This is the last part of a robot arm: grippers bolt to it, and it houses their electronics.

Heights from its joint with the arm, z toward the gripper; connectors on −x.
- Arm side: Ø91, with a Ø65.96 pilot 3 high. Six M3 threads lie on a 76 mm circle, 50°, 80° and 150° to each side of −x. A 3 mm dowel stands 3 proud on that circle, 120° from −x, anticlockwise as seen from the gripper. The seal is an O-ring, 66 × 1.5.
- Inside: a Ø62 board and its leads, up to z = 29.
- Gripper side, at z = 44: ISO 9409-1-50-4-M6, with a Ø63 boss, Ø31.5 recess, four M6 on 50 mm at 45°, and a 6 mm pin hole on −x.
- Three M8 × 1 panel connectors at z = 21, 12.5 apart, with 10 mm hexagons that need a flat seat. Two have caps whose tethers take an M2 screw.

Loads: 14 kg and up to 70 Nm. IP54. 500 a year.

The gripper's face must be true to the arm's axis, so the part is turned from 6061-T6 bar, which also gives strong threads. It is anodised, since grippers come and go.

It is a cup. A Ø66 room, 30 mm deep, takes board and leads, and its mouth fits the arm's pilot. The bottom is 8 mm thick under the recess, and 7 mm at a small dimple in the middle. With the 6 mm boss there are 14 mm at the M6 holes, which end 3 mm short of the room, so water can't follow the screws. At 70 Nm each M6 sees 2 × 70,000 / (4 × 25) = 1.4 kN, on 8 mm of thread.

Six M3 screws run the full height of the wall, their heads sunk beside the boss, clear of the gripper.

A flat is milled 39 mm from the axis as the connectors' seat. It leaves at least 6 mm of wall, six turns of M8 × 1. It starts 4 mm from the joint, so the rim stays round there. The M2 tether threads lie beside the two outer ports.

The part in CadQuery (millimetres):

```python
"""Tool flange. Here z points away from the gripper: the joint with the arm is at z = -99, the gripper's face at z = -143."""

import math
import cadquery as cq

TOOL_REACH = 143
LEAD = 0.5  # lead-in chamfer
EDGE = 0.3  # broken edge
SLIP = 0.04
PITCH = {2: 0.4, 2.5: 0.45, 3: 0.5, 4: 0.7, 5: 0.8, 6: 1, 8: 1}  # M8 x 1 is the thread of the tool ports
CLEAR = {2: 2.4, 2.5: 2.9, 3: 3.4, 4: 4.5, 5: 5.5, 8: 9}
COUNTERBORE = {3: 6, 4: 7.5, 5: 9}
CORD_STEP = 2
CORD_ROOM = 1.15
DOWEL_OUT = 3
TOOL_R = 45.5
LIGHT_FROM = -95
LIGHT_W = 4
TOOL_JOINT = LIGHT_FROM - LIGHT_W
TOOL_ROOM_D = 66
TOOL_ROOM_END = -129
BOSS_D, BOSS_H, RECESS_D, TOOL_CIRCLE, TOOL_PIN_D = 63, 6, 31.5, 50, 6  # ISO 9409-1-50-4-M6
BOSS_EDGE = 0.8
DIMPLE_D = 12
RIM_CIRCLE, RIM_ANGLES = 76, (50, 80, 150)
RIM_DOWEL_AT = 60  # degrees
FLAT_X, FLAT_FROM = -39, -103
PORT_Z, PORT_PITCH = -120, 12.5  # M8 x 1 ports, IEC 61076-2-104
PORT_STUD = 9
TETHER = (5, 7.5)  # eyelet, from its port
TOOL_FACE = BOSS_H - TOOL_REACH


def tapped(m, length):
    """Threaded holes; blind ones are drilled three pitches deeper than the thread."""
    return round(m - PITCH[m], 2), m, length, length + 3 * PITCH[m]


def on_rim(angle):
    a = math.radians(angle)
    return RIM_CIRCLE / 2 * math.cos(a), RIM_CIRCLE / 2 * math.sin(a)


def facing_gripper(z):
    return cq.Workplane(cq.Plane(origin=(0, 0, z), xDir=(1, 0, 0), normal=(0, 0, -1)))


room, rebate = TOOL_ROOM_D / 2, TOOL_JOINT - CORD_ROOM  # with the O-ring's rebate
outline = [
    (0, TOOL_ROOM_END),
    (room, TOOL_ROOM_END),
    (room, rebate - EDGE),
    (room + EDGE, rebate),
    (room + CORD_STEP, rebate),
    (room + CORD_STEP, TOOL_JOINT),
    (TOOL_R, TOOL_JOINT),
    (TOOL_R, TOOL_FACE + BOSS_EDGE),
    (TOOL_R - BOSS_EDGE, TOOL_FACE),
    (BOSS_D / 2, TOOL_FACE),
    (BOSS_D / 2, -TOOL_REACH + BOSS_EDGE),
    (BOSS_D / 2 - BOSS_EDGE, -TOOL_REACH),
    (RECESS_D / 2 + LEAD, -TOOL_REACH),
    (RECESS_D / 2, -TOOL_REACH + LEAD),
    (RECESS_D / 2, TOOL_FACE),
    (DIMPLE_D / 2, TOOL_FACE),
    (DIMPLE_D / 2, TOOL_FACE + 1),
    (0, TOOL_FACE + 1),
]
flange = cq.Workplane("XZ").polyline(outline).close().revolve(360, (0, 0, 0), (0, 1, 0))

# flat for the ports
flange = flange.cut(
    cq.Workplane("XY", origin=(FLAT_X - TOOL_R, 0, FLAT_FROM - TOOL_R))
    .box(TOOL_R, 2 * TOOL_R, TOOL_R, centered=(False, True, False))
)

# rim screws
flange = (
    flange.copyWorkplane(facing_gripper(TOOL_FACE))
    .pushPoints([on_rim(180 + side * angle) for angle in RIM_ANGLES for side in (1, -1)])
    .cboreHole(CLEAR[3], COUNTERBORE[3], 3)
)

# tool screws
flange = (
    flange.copyWorkplane(facing_gripper(-TOOL_REACH))
    .polarArray(TOOL_CIRCLE / 2, 45, 360, 4)
    .cboreHole(*tapped(6, 8))
)

# tool pin
flange = (
    flange.copyWorkplane(facing_gripper(-TOOL_REACH))
    .pushPoints([(-TOOL_CIRCLE / 2, 0)])
    .hole(TOOL_PIN_D, 7)
)

# rim dowel
flange = (
    flange.copyWorkplane(cq.Workplane("XY", origin=(0, 0, TOOL_JOINT)))
    .pushPoints([on_rim(RIM_DOWEL_AT)])
    .hole(3 + SLIP / 2, DOWEL_OUT + 1)
)

# ports and tether screws; on the flat, x points up
flat = cq.Workplane(cq.Plane(origin=(FLAT_X, 0, PORT_Z), xDir=(0, 0, 1), normal=(-1, 0, 0)))
flange = (
    flange.copyWorkplane(flat)
    .pushPoints([(0, side * PORT_PITCH) for side in (1, 0, -1)])
    .hole(8, PORT_STUD + 2.5)
)
flange = (
    flange.copyWorkplane(flat)
    .pushPoints([(side * TETHER[0], side * (PORT_PITCH + TETHER[1])) for side in (1, -1)])
    .cboreHole(*tapped(2, 4.5))
)

result = flange
```
